Please design the cover that closes the electronics end of a robot joint. No mould will be made for it; 150 a year.

Datum: the point where the joint axis meets the housing's rim plane, z outward. The housing is 118 mm across with a 4 mm wall, and its rim is cut at 18°, rising toward +x. Four M3 threads parallel to the axis, usable to 10 mm below the rim, lie at radius 54, at 45°, 135°, 225° and 315°, on 8.6 mm pads in the rim. A rubber gasket, 1 mm thick when squeezed, lies between.

Inside is a circuit board 94 mm across, its upper face at z = 12.6. Keep at least 14 mm free above it for plugs and wires. The cover must hold the gasket tight to IP54. People work beside the arm and may bump into it, so it needs rounded edges. It is removed for service with a hex key.

With no mould, a shell with a slanted rim and deep screw pockets suits nylon powder printing. PA12 is tough enough for knocks, and smoothing and paint finish it.

The top lies at z = 31 and the roof is 2.2 mm thick, which leaves 16 mm above the board. The side wall is 2.2 to 3 mm, less 0.5 mm at its two shallow panels. The top edge is rounded by 7 mm.

A 4 mm high bead runs round the rim, 119.2 mm across. It makes the wall 3.5 to 5.3 mm thick there, so the rim stays straighter between only four screws and keeps the gasket pressed.

Solid columns, 8.6 mm wide, stand over the housing's pads and carry the screws. Their pockets open outward for the key. The slant makes the cap tall on the -x side, where its wall also leans in. The screw seats lie lower there, for 12 mm screws in place of 16, so that some wall is left outside the holes.

The seats lie at z = 21 on the +x side and z = -7 on the -x side, which keeps the screw heads 0.2 mm inside the cover's surface. With seats 4 mm higher, for screws 4 mm longer, the heads would stand out of their open pockets, 0.8 mm proud of the rounded edge on the +x side and 0.3 mm proud of the wall on the -x side, where people can bump into them. The screws reach 7.4 and 6.6 mm below the rim, within the 10 mm of usable thread.

The bead overhangs the housing by 0.6 mm, so its lower edge is rounded by 0.5 mm. The pocket mouths would be sharp to the touch too. They are drawn square, and are rounded by 0.5 mm with a file before smoothing: on the -x side the pocket floors come within 0.2 mm of the bead's top, and the file blends them into it. At 150 covers a year this handwork is bearable.

The part in CadQuery (millimetres):

```python
"""Large cap. Here z = 0 is the joint's output face, 112 mm below the brief's datum."""

import math
import cadquery as cq


class LARGE:
    r = 59
    rim_z = 112
    top = 143
    crown = 7
    taper = 2.5
    screw = 3
    lug = (54, 8.6)
    lug_angles = (45, 135, 225, 315)
    cap_screws = (16, 12)


RIM_SLOPE = 18
CAP_WALL = 2.2
CAP_BEAD = 4
CAP_PANEL = 0.5
CAP_EDGE = 0.5  # rounding of the bead's lower edge
GASKET = 1
CLEARANCE = {2: 2.4, 2.5: 2.9, 3: 3.4, 4: 4.5, 5: 5.5, 6: 6.6, 8: 9}
COUNTERBORE = {2.5: 5, 3: 6, 4: 8, 5: 10, 6: 11, 8: 15}


def polar(r, angle, z=0):
    return cq.Vector(r * math.cos(math.radians(angle)), r * math.sin(math.radians(angle)), z)


def rim_plane(j, lift=0):
    slope = math.radians(RIM_SLOPE)
    normal = cq.Vector(-math.sin(slope), 0, math.cos(slope))
    return cq.Plane(
        origin=cq.Vector(0, 0, j.rim_z) + normal * lift,
        xDir=cq.Vector(math.cos(slope), 0, math.sin(slope)),
        normal=normal,
    )


def above_rim(j, lift):
    """A block that fills all the space of the cap above the slanted rim."""
    return cq.Workplane(rim_plane(j, lift)).rect(4 * j.r, 4 * j.r).extrude(j.top)


def lugs(j):
    """Where the cap's screws pass through the slanted rim."""
    spots = [polar(j.lug[0], angle) for angle in j.lug_angles]
    return [cq.Vector(p.x, p.y, j.rim_z + p.x * math.tan(math.radians(RIM_SLOPE))) for p in spots]


def cap_body(j, wall=0):
    """A cone from the slanted rim to a round-edged top, leaning in on its tall side."""
    r = j.r - 1 - wall
    return (
        cq.Workplane(rim_plane(j, -wall))
        .ellipse(r / math.cos(math.radians(RIM_SLOPE)), r)
        .copyWorkplane(cq.Workplane("XY", origin=(j.taper, 0, j.top - wall)))
        .circle(r - j.taper - 1)
        .loft()
        .faces(">Z")
        .edges()
        .fillet(j.crown - wall)
    )


def cap_screws(j):
    """Seat and length of each of the cap's screws. On the side that leans in, the seats lie low, where a wall is left outside the hole.
    All heads stay just inside the cap's surface."""
    lengths = [j.cap_screws[lug.x < 0] for lug in lugs(j)]
    return [(cq.Vector(lug.x, lug.y, round(lug.z + length - 7)), length) for lug, length in zip(lugs(j), lengths)]


j = LARGE

bead = (
    cq.Workplane("XY")
    .circle(j.r + 0.6)
    .extrude(j.top)
    .cut(above_rim(j, GASKET + CAP_BEAD))
    .faces(">Z")
    .edges()
    .fillet(1.2)
)

room = cap_body(j, CAP_WALL).cut(
    cq.Workplane("XY")
    .polarArray(j.lug[0] + 5, j.lug_angles[0], 360, len(j.lug_angles))
    .slot2D(10 + j.lug[1], j.lug[1])
    .extrude(j.top)
)

panels = (
    cq.Workplane("XZ")
    .center(-0.1 * j.r, j.top - j.crown - 5)
    .rect(0.6 * j.r, 8)
    .extrude(j.r, both=True)
    .edges("|Y")
    .fillet(1.5)
    .cut(cap_body(j, CAP_PANEL))
)

cap = (
    cap_body(j)
    .union(bead)
    .intersect(above_rim(j, GASKET))
    .faces()
    .sort(lambda face: face.Area())[-1]  # the face on the gasket is still whole, and the largest
    .edges()
    .fillet(CAP_EDGE)
    .cut(room)
    .cut(panels)
)

# The pockets' mouths are drawn square, and rounded by 0.5 with a file before smoothing
for (seat, _), angle in zip(cap_screws(j), j.lug_angles):
    width = COUNTERBORE[j.screw] + 0.2
    pocket = (
        cq.Workplane("XY", origin=seat.toTuple())
        .transformed(rotate=(0, 0, angle))
        .center(5, 0)
        .slot2D(10 + width, width)
        .extrude(j.top)
    )
    hole = cq.Workplane("XY", origin=seat.toTuple()).circle(CLEARANCE[j.screw] / 2).extrude(-j.top)
    cap = cap.cut(pocket).cut(hole)

for lug in lugs(j):
    cap = cap.cut(cq.Workplane("XY", origin=lug.toTuple()).circle((j.screw + 2) / 2).extrude(GASKET + 1.2))

result = cap
```
